Magnet body of a spring-applied holding brake in a servo motor. Datum is its seat in the housing, with z toward the armature.

Housing: three M4 threads on 27.5 mm radius at 90°, 210° and 330°. Their screws are driven from the armature's side; the heads stand on the pole face, in 8 mm holes of the armature. Six bosses, 9.4 mm wide, their corners rounded to about 4 mm radius, stand at 0°, 50°, 130°, 180°, 230° and 310° and are bored to a 96 mm circle; use them for centring. Between them the bay is free to 55.5 mm radius. Leads leave at 90°. A 30 mm toothed hub passes through the middle.

It holds a ring coil, 64.2 to 87.8 mm across and 16.4 mm long, and six springs of 8 mm diameter, 118 N each at 17.2 mm length, with the armature 0.2 mm off. Three M4 screws on 50.5 mm radius, at 30°, 150° and 270°, clamp the rest of the brake onto it and reach 11.2 mm in.

Pull needed: 708 N, at about 1.4 mWb. The stack behind leaves 23.9 mm of length. 10,000 a year.

The shape is all pockets and scallops with straight walls, and it must carry flux, so it is pressed from soft magnetic iron powder and sintered.

The coil's groove runs from 32 to 44 mm radius and is 17 mm deep. Behind it 6 mm of floor is left: 1.4 mWb through 2π x 32 x 6 mm² is about 1.2 T, which the iron carries. That makes 23 mm in all. The spring pockets, 8.5 mm wide, share the groove's depth, which gives the springs their 17.2 mm.

The outside fills the bay to 54.5 mm radius for pole area. Scallops 10.6 mm wide clear the bosses, and their floors, on 95.8 mm, centre the core in the 96 mm bore. A seventh scallop and a 6 mm notch pass the leads. The M4 holes are tapped 12.5 mm deep after sintering, and the pole faces are ground, as they set the air gap.

CAD program (FreeCAD, mm):

```python
"""Field core."""

import math
import FreeCAD as App
import Part
from FreeCAD import Vector

PITCH = {2: 0.4, 2.5: 0.45, 3: 0.5, 4: 0.7, 5: 0.8, 6: 1}
CLEAR = {2: 2.4, 2.5: 2.9, 3: 3.4, 4: 4.5, 6: 6.6}
Z = Vector(0, 0, 1)


def polar(radius, angle):
    return radius * math.cos(math.radians(angle)), radius * math.sin(math.radians(angle))


def circle_of(radius, angles):
    return [polar(radius, angle) for angle in angles]


def lean(height, draft):
    return height * math.tan(math.radians(draft))


BAY_PILOT_D = 96
BRACKET_ANGLES = (0, 180)
COVER_ANGLES = (50, 130, 230, 310)
CORE_R, CORE_BORE, CORE_L, COIL_GROOVE, CORE_DEPTH, CORE_NOTCH = 54.5, 31, 23, (32, 44), 17, 6
SCALLOP_W, SCALLOP_ANGLES, CORE_PLAY = 10.6, (*BRACKET_ANGLES, *COVER_ANGLES, 90), 0.2  # round the housing's bosses, and for the leads
SPRING_HOLES, SPRING_POCKET = circle_of(22, range(0, 360, 60)), 8.5
BRAKE_SCREW_R, SPACER_ANGLES = 50.5, (30, 150, 270)
CORE_SCREW_R = 27.5
CORE_ANGLES = (90, 210, 330)
SPACER_HOLES, CORE_HOLES = circle_of(BRAKE_SCREW_R, SPACER_ANGLES), circle_of(CORE_SCREW_R, CORE_ANGLES)
SPACER_THREAD = (12.5, 14.5)


def tapped(size, thread, drill):
    """A blind tapped hole that runs down from the origin."""
    core = (size - PITCH[size]) / 2
    points = [(0, 0), (size / 2, 0), (size / 2, -thread), (core, -thread), (core, -drill), (0, -drill - lean(core, 31)), (0, 0)]
    section = Part.Face(Part.makePolygon([Vector(radius, 0, height) for radius, height in points]))
    return section.revolve(Vector(0, 0, 0), Z, 360)


def brake_body():
    """The outside fills the housing between its bosses; the scallops' floors lie in the 96 mm bore."""
    # the cylinder's seam is turned to -90 degrees, clear of the scallops
    bore = Part.makeCylinder((BAY_PILOT_D - CORE_PLAY) / 2, CORE_L).rotated(Vector(0, 0, 0), Z, -90)
    scallops = []
    for angle in SCALLOP_ANGLES:
        box = Part.makeBox(20, SCALLOP_W, CORE_L, Vector(CORE_R - 10, -SCALLOP_W / 2, 0))
        scallops.append(box.rotated(Vector(0, 0, 0), Z, angle).cut(bore))
    body = Part.makeCylinder(CORE_R, CORE_L).cut(scallops).removeSplitter()
    corners = [e for e in body.Edges if abs(e.CenterOfMass.z - CORE_L / 2) < 0.01]
    return body.makeFillet(2, corners)


def core_cavities():
    """The coil's groove with its lead notch, and the springs' pockets."""
    floor = CORE_L - CORE_DEPTH
    groove = Part.makeCylinder(COIL_GROOVE[1], CORE_DEPTH, Vector(0, 0, floor))
    groove = groove.fuse(Part.makeBox(CORE_NOTCH, CORE_R, CORE_DEPTH, Vector(-CORE_NOTCH / 2, 0, floor)))
    groove = groove.cut(Part.makeCylinder(COIL_GROOVE[0], CORE_DEPTH, Vector(0, 0, floor))).removeSplitter()
    pockets = [Part.makeCylinder(SPRING_POCKET / 2, CORE_DEPTH, Vector(x, y, floor)) for x, y in SPRING_HOLES]
    return [groove, *pockets]


def core_bores():
    screws = [Part.makeCylinder(CLEAR[4] / 2, CORE_L, Vector(x, y, 0)) for x, y in CORE_HOLES]
    return [Part.makeCylinder(CORE_BORE / 2, CORE_L), *screws]


core = brake_body()
core = core.cut(core_bores())
core = core.cut(core_cavities())
core = core.cut([tapped(4, *SPACER_THREAD).translated(Vector(x, y, CORE_L)) for x, y in SPACER_HOLES])

result = core.removeSplitter()
Part.show(result)
```
